- Purpose: the fixed abutment for an M8 screw that pushes a sliding motor plate and so tensions a drive belt.
- Datum: the top of a sheet steel box floor, midway between two rails. Millimetres.
- The rails are 8 high, with 100 between their facing sides.
- The plate slides on the rails, from 8 to 16 above the floor. Its recess, 102 wide, passes round this part, and its edge comes within 10 of this part's mid-plane.
- The screw's axis is 15.5 above the floor. Its 13 mm hexagon head must back out over a sill 7.5 high.
- Push: up to 600 N along the screw.
- Adjusted with a spanner a few times in the machine's life. Dry, dusty interior.
- 60 needed a year.

A plain piece of 25 x 8 mm flat bar is enough. Sawn to 100 mm, it fits between the rails and can be welded to them and to the floor. It also stays 1 mm clear of the plate's recess at each side. That leaves no room for a weld bead on top of the rails, so the welds stay below their tops, in the corners beside the bar and along the floor. With 8 mm of thickness its face is 4 mm from the mid-plane, so the plate's edge stops 6 mm short of it.

The M8 thread is tapped straight through at 15.5 mm height, which leaves 5.5 mm of steel above the hole. At that height the screw's head clears the sill.

Even if only the floor held the bar, 600 N x 15.5 mm over 1,067 mm³ would give 9 MPa. S235 matches the welded box, and the bar is powder coated with it, its thread plugged to keep the coat out.

The part in CadQuery (millimetres):

```python
"""Jack bar. Stands between the motor's rails and carries the jack screw.."""

import cadquery as cq

BOX_BOTTOM = 25
BOX_T = 1.5
BOX_FLOOR = BOX_BOTTOM + BOX_T
BAR_W = 30
BAR_T = 8
FOOT_X = 715
MOTOR_RAIL_X = (555, FOOT_X - BAR_W)
JACK_Z = 42
JACK_H = 25

bar = (
    cq.Workplane("XY")
    .box(MOTOR_RAIL_X[1] - MOTOR_RAIL_X[0] - BAR_W, BAR_T, JACK_H, centered=(True, True, False))
    .faces("<Y")
    .workplane(origin=(0, 0, JACK_Z - BOX_FLOOR))
    .hole(8)
)

result = bar
```
